In a drone's pruning head, a hooked 6 mm rod pulls a shoot of up to 18 mm toward a saw; this sliding counterpart must grip the shoot before the teeth reach it and hold the cutting afterwards. Datum: the rod's axis at the head's front face, x aft. The hook turns up and holds the shoot's centre 12 mm above the axis; its tip reaches 25 mm. The head's underside is 8 mm above the axis. A lug 20 mm wide hangs from it at x = 48 to 54, and the rod passes through. A 9.5 mm coil spring on the rod, between this part and the lug, works from 69 to 37 mm long and pushes forward with 8 to 18 N. Forward travel must end at the lug, rearward travel at the head's face, where the hook clamps with 100 N. The blade runs 19 mm to one side of the rod, and at the shoot's height its teeth reach 35 mm ahead of the head's face. On that side a 2.5 mm guard plate lies against the head; its lower edge is 8.5 mm above the axis as far as x = 14, and falls to 6 mm from x = 33 on. Sap and chips; 20 a year.

One piece has to slide, grip and stop itself, which makes a shape with slots and rails that suits printing in nylon powder. Nylon also slides on the steel rod without grease, which would hold chips.

Two vees, 9 mm deep and 22 mm high, stand one on each side of an 8 mm slot for the hook. They centre the shoot at the hook's height and square it to the blade, and three teeth on each flank keep it from turning. The part is 26.6 mm wide, so the grip ends 6 mm from the blade.

Behind the vees a sleeve on the rod takes the spring. Two 3 mm rails pass the lug with 0.3 mm of play and join in a 4 mm bridge behind it, which ends the forward travel. After 32 mm the back of the vees lands on the head, so the 100 N clamp load bypasses the spring.

CAD program (CadQuery, mm):

```python
"""Anvil. The jaw's counterpart: two toothed vees that straddle the hook. It rides on the jaw's rod, and its rails pass the head's lug and close behind it.
Its spring grips a shoot before the teeth touch it; after the cut it lands on the head, and the actuator clamps the cutting. Its origin is on the rod, under the vee's root."""

from math import cos, radians, sin
import cadquery as cq

PUSH = 0.3
LEAD_IN = 0.5
BOOM_Z = 253
JAW_GUIDE = 6.3
MODULE_X = -420
JAW_DROP = 21
JAW_D = 6
JAW_R = 12
JAW_BEND = 105
JAW_TIP = 10
JAW_L = 150
JAW_START = -72
JAW_FEED = 25
SPINDLE_X, SPINDLE_Z = -623, 256
HEAD_X = (-19, 35)
HEAD_Y = 10
HEAD_Z = 16
ANVIL_Y, ANVIL_Z, ANVIL_VEE, ANVIL_TEETH, ANVIL_BACK, ANVIL_SLOT = 13.3, (-5.5, 26), (9, 11), (3, 1.2), 5, 4  # the vee's depth and half height; teeth a flank, and their depth
ANVIL_SLEEVE, ANVIL_RAIL_TOP, ANVIL_BRIDGE, ANVIL_LEAD = (7, 16), 5, 4, 6  # let go, the anvil runs ANVIL_LEAD further out


def polar(radius, angle):
    return radius * cos(radians(angle)), radius * sin(radians(angle))


def lead_in(d, x):
    return cq.Solid.makeCone(d / 2 + LEAD_IN, d / 2 - LEAD_IN, 2 * LEAD_IN, pnt=cq.Vector(x, 0, 0), dir=cq.Vector(1, 0, 0))


def block(x, y, z):
    return cq.Workplane("XY", origin=(sum(x) / 2, sum(y) / 2, sum(z) / 2)).box(x[1] - x[0], y[1] - y[0], z[1] - z[0])


def hook_point(radius, along=0):
    """On the jaw's tip: at a radius from the centre of the bend, and so far beyond its end."""
    (x, z), (dx, dz) = polar(radius, -90 - JAW_BEND), polar(along, 180 - JAW_BEND)
    return x + dx - JAW_L, z + dz + JAW_R


BOOM_DROP = BOOM_Z - SPINDLE_Z
JAW_X = MODULE_X + JAW_START - JAW_FEED
ANVIL_X = JAW_X + hook_point(JAW_R - JAW_D / 2, JAW_TIP)[0] - SPINDLE_X  # from the spindle; the hook's tip holds it there

(low, high), (depth, half), (teeth, notch), (start, end) = ANVIL_Z, ANVIL_VEE, ANVIL_TEETH, ANVIL_SLEEVE
top, bridge, inside = JAW_DROP - BOOM_DROP - HEAD_Z - PUSH, HEAD_X[1] + ANVIL_LEAD - ANVIL_X, HEAD_Y + PUSH
vee = [(notch * (k % 2) - depth * abs(k) / (2 * teeth), JAW_R + half * k / (2 * teeth)) for k in range(2 * teeth, -2 * teeth - 1, -1)]
anvil = (
    cq.Workplane("XZ")
    .polyline([*vee, (-depth, -1), (-2, low), (bridge + ANVIL_BRIDGE, low), (bridge + ANVIL_BRIDGE, ANVIL_RAIL_TOP), (end, ANVIL_RAIL_TOP), (end, top),
               (ANVIL_BACK, top), (ANVIL_BACK, high), (2 - depth, high)])
    .close()
    .extrude(ANVIL_Y, both=True)
    .cut(block((-depth, 0), (-ANVIL_SLOT, ANVIL_SLOT), (low, high)))
    .cut(block((0, start), (-ANVIL_SLOT, ANVIL_SLOT), (low, top)))
    .cut(block((end, bridge), (-inside, inside), (low, top)))
    .cut(cq.Workplane("YZ").circle(JAW_GUIDE / 2).extrude(bridge + ANVIL_BRIDGE))
    .cut(lead_in(JAW_GUIDE, start))
    .cut(lead_in(JAW_GUIDE, bridge))
)

result = anvil
```
